Crimping pliers must not reopen before the stroke is complete. This toothed part sits on the moving handle and works with a pawl on the fixed one.

Datum: handle pivot, handles shut; x along the handles, y toward the fixed one (mm).

- Held on two Ø4.45 rivets at (59, −12.8) and (75, −12.8), between spacers that leave 3.04.
- Pawl pivot: radius 66.3, at 12°. Hub Ø6.4; nose 5.2 long, 1.3 wide. It swings both ways and must be free to centre at each end of the teeth.
- Hold from 13° open until about 0.1° before shut.
- A fixed Ø3.5 pin at (51.5, 3.6) can support the back.
- Worst load: 1.3 kN along the pawl, on a line 45.2 from the pivot.
- When shut, it presses a switch plunger at x = 75 from y = −5.4 to about −3.5.
- A moving arm sweeps to radius 47.7.
- Greased; 2,000 a year.

Eleven teeth at 1.35° cover 13.5° of stroke. The tooth tips are at radius 62.7 mm, 0.4 mm clear of the pawl's hub. The teeth are about 0.5 mm deep, with a root radius of 0.42 mm against cracks.

Past the last tooth the edge drops to 60.2 mm. The centred nose reaches 61.1 mm, so it swings free with 0.9 mm to spare. The tip beyond the first tooth is cut back in the same way.

About 0.9 kN of the pawl's push points toward the pivot. The back is therefore an arc of radius 53.55 mm about the pivot. It passes the fixed pin with 0.17 mm of play and leans on it under load.

The foot carries two 4.5 mm holes for the rivets. Its upper edge, at y = −3.5, presses the switch by 1.9 mm.

The part is laser-cut from 3.04 mm 42CrMo4. The teeth are finished, then it is hardened.

The model, in OpenSCAD:

```openscad
/* Rack. */

$fn = 96;

LUG_X = 75;
RACK_T = 3.04;
RACK_IN = 53.55;
RACK_OUT = 62.7;
RACK_RELIEF = 60.2;
// they hold from 13.6 degrees open, and let go 0.1 from the stop
TEETH = 11;
TOOTH_PITCH = 1.35;
LAST_TOOTH = 15.5;
TOOTH_DEPTH = 0.65;
TOOTH_ROOT = 0.42;
RACK_RIVETS = [[59, -12.8], [75, -12.8]];
RACK_HOLE = 4.5;
RACK_FOOT = -16.8;
RACK_END = 79.5;
SWITCH_AT = [73.5, 2.3];
PLUNGER_TOP = 7.7;
PLUNGER_PRESS = 1.9;

ARC_STEP = 1;  // degrees per facet of the outline's arcs
eps = 0.01;

function polar(radius, angle) = radius * [cos(angle), sin(angle)];

function unit(v) = v / norm(v);

// The points that round one corner, from the side of "before" to that of "after".
function rounded(before, corner, after, radius) =
    let (
        back = unit(before - corner),
        ahead = unit(after - corner),
        half = acos(back * ahead) / 2,
        inward = unit(back + ahead),
        center = corner + inward * radius / sin(half),
        middle = atan2(-inward.y, -inward.x),
        sweep = -sign(cross(back, ahead)) * (180 - 2 * half),
        steps = ceil(abs(sweep) / ARC_STEP)
    )
    [for (k = [0 : steps]) center + polar(radius, middle + sweep * (k / steps - 0.5))];

// A closed outline from corners [x, y, radius].
function outline(corners) =
    let (
        n = len(corners),
        points = [for (c = corners) [c.x, c.y]]
    )
    [for (i = [0 : n - 1])
        each corners[i][2] > 0
            ? rounded(points[(i + n - 1) % n], points[i], points[(i + 1) % n], corners[i][2])
            : [points[i]]];

// From the relief in which the pawl swings over, along the teeth, to the rack's tip.
function tooth_corners() =
    let (last_crest = LAST_TOOTH + (TEETH - 1) * TOOTH_PITCH)
    [
        [each polar(RACK_RELIEF, LAST_TOOTH - 0.8), 0.6],
        for (i = [0 : TEETH - 1])
            let (crest = LAST_TOOTH + i * TOOTH_PITCH)
            each [
                [each polar(RACK_OUT, crest - 0.055), 0],
                [each polar(RACK_OUT, crest + 0.055), 0],
                if (i < TEETH - 1)
                    [each polar(RACK_OUT - TOOTH_DEPTH, crest + TOOTH_PITCH / 2), TOOTH_ROOT]
            ],
        [each polar(RACK_RELIEF - 0.3, last_crest + 0.8), 0.8]
    ];

module rack_outline() {
    nose = SWITCH_AT.y - PLUNGER_TOP + PLUNGER_PRESS;  // presses the count switch
    // an arc about the pivot, past the guide pin
    back = [
        [each polar(RACK_IN / cos(3), 20), 5],
        [each polar(RACK_IN / cos(11), 6), RACK_IN]
    ];
    polygon(outline([
        [52.3, RACK_FOOT, 5],
        [RACK_END, RACK_FOOT, 4],
        [RACK_END, nose, 1],
        [LUG_X - 3, nose, 1],
        [LUG_X - 3, -6.5, 1],
        [RACK_OUT, -6.5, 2.5],
        [each polar(RACK_OUT, 5.5), 1],
        [each polar(RACK_RELIEF, 7.5), 1],
        each tooth_corners(),
        each back
    ]));
}

module rack() {
    difference() {
        linear_extrude(height = RACK_T, center = true)
            rack_outline();
        for (p = RACK_RIVETS)
            translate(p)
                cylinder(d = RACK_HOLE, h = RACK_T + 2 * eps, center = true);
    }
}

rack();
```
